One side of the frame that keeps low branches off a mower's engine. Datum: top of the ledge it stands on, midway between its feet.

- Two flat foot plates, 4.76 mm thick, lie on the ledge and carry this part. Each has a 32.1 mm hole for a leg, centred 267 mm in front of or behind the datum.
- Two level cross bars, 31.75 mm in diameter, join it to its opposite number. Their axes are 452 mm up and 132 mm each side of the datum.
- The engine's highest point reaches 423 mm and must stay below.
- Nothing may stand higher than 588 mm.
- Load: a 300 N push at the top in any level direction, taken by this part alone.
- Outdoors, knocked and scraped.
- 600 needed yearly.

One bent tube makes both legs and the top with no joint for a branch to catch. I use 31.75 × 1.9 mm S235, the same diameter as the cross bars, so their coped ends fit it squarely.

The worst push is sideways over one leg. Taken by that leg as a plain cantilever, 300 N at 452 mm is 136 N m, or 108 MPa on a section modulus of 1255 mm³, under half the yield.

The top axis is at 452 mm, so the tube's underside clears the engine by 13 mm. The legs lean inward by about 3°. The centre-line bend radius is 95 mm, three diameters. It leaves the top straight for 154 mm each side of the middle, and the cross bars reach 148 mm, so their copes land on straight tube.

The legs stop 1.5 mm above the ledge. That leaves room for a weld inside the foot plate's hole while the plate still lies flat.

The part in CadQuery (millimetres):

```python
"""Cage hoop. The origin is the brief's datum; x points forward and y up."""

import math

import cadquery as cq

LEDGE_Z = 412
CAGE_D = 31.75
CAGE_WALL = 1.9
CAGE_BEND = 95
CAGE_Z = 864
CAGE_FOOT = 267
CAGE_HEAD = 244

top = CAGE_Z - LEDGE_Z
rise = top - 1.5
run = CAGE_FOOT - CAGE_HEAD

# Each bend starts and ends this far from its corner
lean = math.atan2(rise, run)
setback = CAGE_BEND * math.tan(lean / 2)
bend_x = CAGE_HEAD + setback * math.cos(lean)
bend_y = top - setback * math.sin(lean)

path = (
    cq.Workplane("XY")
    .moveTo(-CAGE_FOOT, 1.5)
    .lineTo(-bend_x, bend_y)
    .tangentArcPoint((-CAGE_HEAD + setback, top), relative=False)
    .lineTo(CAGE_HEAD - setback, top)
    .tangentArcPoint((bend_x, bend_y), relative=False)
    .lineTo(CAGE_FOOT, 1.5)
    .wire()
)

foot = cq.Plane(origin=(-CAGE_FOOT, 1.5, 0), xDir=(0, 0, 1), normal=(run, rise, 0))

result = (
    cq.Workplane(foot)
    .circle(CAGE_D / 2)
    .circle(CAGE_D / 2 - CAGE_WALL)
    .sweep(path)
)
```
